An underwater camera looks through an acrylic window, 62 mm across and 10 mm thick, that lies on the front face of its aluminium body over an O-ring, and this piece holds it there. Behind that face the body has a 68 x 1.5 mm outside thread 9 mm long, then a 3 mm relief and a 70 mm shoulder; the lens needs a clear 50 mm opening that doesn't cut into its view. The camera tilts about an axis 42 mm behind the face, and nothing may reach further than 67 mm from that axis. Salt water at 1.6 MPa presses the window onto the body, and the shop builds 30 a year.

Water pressure holds the window down at depth, so this ring has only to squeeze the seal at the surface. A thread does that evenly, and it opens without small screws. It is turned from 6061 tube and hard anodised, to match the body.

The ring is 76 mm across, which leaves 4 mm of wall over the thread, and about 8 mm of thread engages. Its mouth stops 1 mm short of the body's shoulder, so it tightens on the window and not on the metal. The window has 0.2 mm of room all round, and a lip 6 mm wide holds its rim.

The opening is 50 mm, and flares at 45° to the front so that the lip stays out of the picture.

A plain 76 mm ring would reach 67.7 mm from the tilt axis at its front corner. I step the last 6 mm down to 70 mm, and the reach falls to 65.5 mm.

The model, in build123d:

```python
"""Camera bezel. z points forward along the lens; the body's front face, on which the window lies, is at z = 72, and the tilt axis at z = 30."""

from build123d import *

POD_D = 76
POD_BORE = 50
POD_END = 72
POD_THREAD = 68
POD_WINDOW, POD_FRONT = (62, 10), 86
THREAD_L = 9
RELIEF_L = 3


def half_section(points):
    """The (radius, z) outline of a turned piece."""
    with BuildSketch(Plane.XZ) as section:
        Polygon(*points, align=None)
    return section.sketch


def bezel_outline(d, thread, end, window, front, aperture, nose):
    """Outside and inside of a bezel, each from the threaded mouth to the front face."""
    mouth, seat, recess = end - THREAD_L - 2, end + window[1], window[0] / 2 + 0.2
    outside = [(d / 2 - 0.5, mouth), (d / 2, mouth + 0.5), (d / 2, front - nose - 1), (d / 2 - 1, front - nose), (d / 2 - 3, front - nose), (d / 2 - 3, front - 1), (d / 2 - 4, front)]
    inside = [(thread / 2, mouth), (thread / 2, end - 1), (thread / 2 + 0.3, end - 1), (thread / 2 + 0.3, end + RELIEF_L - 1), (recess, end + RELIEF_L - 1), (recess, seat),
              (aperture / 2, seat), (aperture / 2, seat + 1), (aperture / 2 + front - seat - 1, front)]
    return outside, inside


POD_BEZEL = bezel_outline(POD_D, POD_THREAD, POD_END, POD_WINDOW, POD_FRONT, POD_BORE, 6)


def bezel(outside, inside):
    with BuildPart() as ring:
        revolve(half_section(outside + inside[::-1]), Axis.Z)
    return ring.part


result = bezel(*POD_BEZEL)
```
